At each end of a cart's conveyor a pin stands up to keep the magazine aboard. A spring holds it up and a solenoid pulls it down 25 mm. Two per cart, 200 a year.

Heights are from the underside of the deck's cover, which is 2 thick with a 13 hole for the pin. The belts' top is at 6.7. If the conveyor drives the magazine against the pin, it pushes with 600 N at 16.7. Pulled down, the pin may not stand above the cover. The solenoid's plunger is 12 in diameter, its face at −43 with the pin up, with an M5 thread 10 deep; it is guided down to −68. The spring, 15 outside and 13.2 inside, stands on a bracket at −48 and needs a seat at −3. The cover must stop the upward stroke. The pin goes in from above, before the cover.

The pin bends between the cover's hole and the plunger's guide. I turn it from quenched and tempered 42CrMo4, 77 mm long, and blacken it.

Above the cover it is 12 mm thick and stands 25 mm out, so the stroke brings it flush. A collar of 17 mm, 3 thick, stops it under the 13 mm hole and gives the spring its seat. Below that the body is 10 mm, to pass inside the spring with 1.6 mm to spare. The 600 N makes about 9 N m there, or some 90 MPa.

The foot is an M5 thread with a 3.8 mm neck behind it. Its 10 mm shoulder is drawn tight on the plunger's face, because the foot sees about 3.4 N m, and the neck alone would reach some 630 MPa. A 3 mm cross hole, 5 mm below the top, takes a bar for tightening; it lies above the point where the magazine pushes.

The model, in FreeCAD:

```python
"""Stop pin, upright. Its z = 0 is the tip of its foot, 50 below the underside of the deck's cover.

SHAFT_Z, PLUNGER_TOP and the cover's heights are from the floor, with the lift down.
"""

import FreeCAD as App
import Part
from FreeCAD import Vector

DECK_T = 2
SHAFT_Z = 313
IDLER_D = 46
STRIP_FLOOR = 3
ANGLE_TOP = SHAFT_Z + IDLER_D / 2 - STRIP_FLOOR
COVER_LOW = ANGLE_TOP
COVER_TOP = ANGLE_TOP + DECK_T
STOP_STROKE = 25
STOP_D = 12
STOP_COLLAR = 3
PLUNGER_TOP = 290
BACK = Vector(0, 1, 0)


def turned(profile):
    """Revolves a half section of (radius, z) points about z."""
    points = [Vector(r, 0, z) for r, z in profile]
    face = Part.Face(Part.makePolygon(points + points[:1]))
    return face.revolve(Vector(0, 0, 0), Vector(0, 0, 1), 360)


def stepped(*steps, edge=0.5):
    """The half section of a solid turned piece, from (diameter, z of its upper end) upward of z = 0; outside edges are broken."""
    points, z, last = [(0, 0)], 0, 0
    for k, (d, end) in enumerate(steps):
        after = steps[k + 1][0] if k + 1 < len(steps) else 0
        points += [(d / 2 - edge, z), (d / 2, z + edge)] if d > last + 2 * edge else [(d / 2, z)]
        points += [(d / 2, end - edge), (d / 2 - edge, end)] if d > after + 2 * edge else [(d / 2, end)]
        z, last = end, d
    return [*points, (0, z)]


STOP_FOOT = 7  # the stop pin's M5 end
STOP_ZERO = PLUNGER_TOP - STOP_FOOT
STOP_PIN = stepped((5, STOP_FOOT - 2), (3.8, STOP_FOOT), (10, COVER_LOW - STOP_COLLAR - STOP_ZERO), (17, COVER_LOW - STOP_ZERO), (STOP_D, COVER_TOP + STOP_STROKE - STOP_ZERO))
TOMMY = (3, STOP_PIN[-1][1] - 5)  # the cross hole by which the pin is tightened


def make_stop_pin():
    pin = turned(STOP_PIN)
    hole = Part.makeCylinder(TOMMY[0] / 2, 2 * STOP_D, Vector(0, -STOP_D, TOMMY[1]), BACK)
    return pin.cut(hole)


result = make_stop_pin()
Part.show(result)
```
